Heights are from the bottle's rim, cap closed, up positive.

- **Job:** screw onto a glass bottle, clamp a ported insert on its rim, and lift it off again. The insert must turn freely when slack, with 0.5 to 1 mm end play.
- **Bottle:** three-start right-hand thread, pitch 5, 79 to 80 mm across, from −7 down; mating roots 80.4, crests 77.4. Bead 83 mm across from −30, shoulder at −36. Close within one turn.
- **Insert, entering from below:** flange 76.5 mm across, top at +8.4; waist 67.2 to +11.0; 45° flare to 69 at +11.9; disc to +13.4.
- **Room:** 96 mm across; stay below +13.4, where nuts overhang.
- **Loads:** 5 N m by hand, 550 N axial. Hold the insert against 20 N, yet release it by hand.
- **Environment:** 0 to 110 °C, 121 °C slack; splashes of ethanol and bleach.
- **Quantity:** 1,000 a year.

Polypropylene bears the heat and the splashes, and injection moulding forms grip, thread and shoulder together. The core unscrews, so the chamber above the thread stays within the 77.4 mm crests. The 36 flutes hold the ring in the mould meanwhile, and later give the hand its grip.

The skirt is drawn plain at the thread's 80.4 mm roots; the thread itself is a callout. At least 1.65 mm remains outside the roots, for 1.3 MPa of direct tension at 550 N. An 84 mm recess at the mouth clears the glass bead.

A 3 mm shoulder presses on the flange. Its opening is milled to 69.6 mm, leaving three catches with tips on 67.4 mm. They reach 0.8 mm under the disc. A full bead would need 2.4% stretch. Polypropylene yields only at about 8%, but a hand cannot stretch the whole shoulder so far; between three catches the ring can bend. A 25° slope below lets the insert in, and a 45° ramp above lets it out.

The model, in build123d:

```python
"""Screw ring; z = 0 is its mouth, 32.6 mm below the bottle's rim with the cap closed."""

import math
from build123d import *

RING_H = 44
BAND_D, BAND_H, BAND_EDGE, LEDGE_R = 87, 10.5, 0.1, 0.5
RIB_D, RIB_EDGE = 85.5, 1.5  # at the ribs' foot; the draft takes them to 84.8
FLUTES, FLUTE_R, FLUTE_DEPTH = 36, 7.5, 0.7
SHOULDER_EDGE = 2
DRAFT = 0.6  # on band, flutes and bores
SHOULDER_T, INSIDE_R = 3, 0.6
MOUTH_D, MOUTH_H, FUNNEL_H = 84, 4, 6  # clears the bottle's bead, and leads its neck to the thread
GLS_D, GLS_CREST_D, GLS_PITCH, GLS_STARTS = 80.4, 77.4, 5, 3  # GLS 80 cap thread, right hand; its ridges back the skirt
POURING_H = 7  # a GLS 80 bottle's thread begins under its pouring ring
CLOSING = 270  # degrees from the thread's first catch to the seal
RUN_OUT = 3  # the thread ends this far under the bottle's rim
DISC_D = 69
DISC_PROUD = 1.2
FLANGE_T = 4
GROOVE_W = 3.4  # height of the seal's groove under the insert's flange, cap closed
LIP_T = 0.5
BEAD_H = 0.5
OPENING_D = 69.6  # clears the disc, so that the ring can flex between its catches
CATCHES, CATCH, CATCH_SPAN, CATCH_END_R = 3, 0.8, 25, 5  # number, reach under the disc, degrees, blend
RAMP = 45  # for the way out, under the disc and on top of the catches
LEAD_SLOPE, LEAD_H = 25, 1.8  # for the way in, under the catches
END_PLAY = 0.8


def tan(degrees):
    return math.tan(math.radians(degrees))


CEILING = RING_H - SHOULDER_T
CATCH_D = DISC_D - 2 * CATCH
CATCH_Z = RING_H - (OPENING_D - CATCH_D) / 2 / tan(RAMP)
DISC_Z = RING_H + DISC_PROUD
FLANGE_Z = CEILING - END_PLAY - DISC_Z
GROOVE_Z = FLANGE_Z - FLANGE_T
LIP_Z = GROOVE_Z - GROOVE_W
UNDER_Z = LIP_Z - LIP_T
BEAD_Z = UNDER_Z - BEAD_H
GLS_LEAD = GLS_STARTS * GLS_PITCH
RIM_Z = DISC_Z + END_PLAY + BEAD_Z  # the bottle's rim in the closed ring
GLS_FROM = RIM_Z - POURING_H - GLS_LEAD * CLOSING / 360
GLS_TO = RIM_Z - RUN_OUT
UP = (Align.CENTER, Align.CENTER, Align.MIN)


def lean(height):
    """What the draft takes off a radius over that height."""
    return height * tan(DRAFT)


def moulded_ring():
    """The ring as its mould forms it, with the catches' bead all round the opening."""
    with BuildPart() as ring:
        # Skirt: hollow flutes between rounded ribs
        for z in (BAND_H, RING_H):
            rib_r = RIB_D / 2 - lean(z - BAND_H)
            with BuildSketch(Plane.XY.offset(z)) as grip:
                Circle(rib_r)
                with PolarLocations(rib_r - FLUTE_DEPTH + FLUTE_R, FLUTES):
                    Circle(FLUTE_R, mode=Mode.SUBTRACT)
                fillet(grip.vertices(), RIB_EDGE)
        loft(ruled=True)
        # Rounded shoulder, into which the flutes run out
        with BuildSketch(Plane.XZ) as outline:
            Polygon((0, 0), (BAND_D / 2, 0), (rib_r, RING_H), (0, RING_H), align=None)
            fillet(outline.vertices().group_by(Axis.Y)[-1].sort_by(Axis.X)[-1], SHOULDER_EDGE)
        revolve(axis=Axis.Z, mode=Mode.INTERSECT)
        # Plain band
        Cone(BAND_D / 2, BAND_D / 2 - lean(BAND_H), BAND_H, align=UP)
        ledge = ring.faces().filter_by(Plane.XY).sort_by(Axis.Z)[1]
        fillet(ledge.inner_wires()[0].edges(), LEDGE_R)
        ledge = ring.faces().filter_by(Plane.XY).sort_by(Axis.Z)[1]
        fillet(ledge.outer_wire().edges(), BAND_EDGE)
        # Mouth, thread, chamber and opening; the core unscrews, so the chamber is no wider than the crests
        with BuildSketch(Plane.XZ) as room:
            throat, chamber = MOUTH_H + FUNNEL_H, GLS_TO + (GLS_D - GLS_CREST_D) / 2
            Polygon(
                (0, 0), (MOUTH_D / 2 + lean(MOUTH_H), 0), (MOUTH_D / 2, MOUTH_H),
                (GLS_D / 2 + lean(GLS_FROM - throat), throat), (GLS_D / 2, GLS_FROM), (GLS_D / 2, GLS_TO),
                (GLS_CREST_D / 2, chamber), (GLS_CREST_D / 2 - lean(CEILING - chamber), CEILING),
                (CATCH_D / 2 + LEAD_H * tan(LEAD_SLOPE), CEILING), (CATCH_D / 2, CEILING + LEAD_H),
                (CATCH_D / 2, RING_H), (0, RING_H), align=None,
            )
            for z in (MOUTH_H, GLS_TO, CEILING):
                fillet(room.vertices().filter_by_position(Axis.Y, z, z).sort_by(Axis.X)[-1], INSIDE_R)
        revolve(axis=Axis.Z, mode=Mode.SUBTRACT)
    return ring.part


blank = moulded_ring()
arc = CenterArc((0, 0), OPENING_D / 2 - CATCH_END_R, CATCH_SPAN / 2, 360 / CATCHES - CATCH_SPAN)
with BuildPart() as ring:
    add(blank)
    # The opening, which leaves three catches of the bead
    with BuildSketch(Plane.XY.offset(RING_H)):
        for k in range(CATCHES):
            SlotArc(arc.rotate(Axis.Z, k * 360 / CATCHES), 2 * CATCH_END_R)
    extrude(amount=-SHOULDER_T, mode=Mode.SUBTRACT)
    with Locations((0, 0, CATCH_Z)):
        Cone(CATCH_D / 2, OPENING_D / 2, RING_H - CATCH_Z, align=UP, mode=Mode.SUBTRACT)

result = ring.part
```
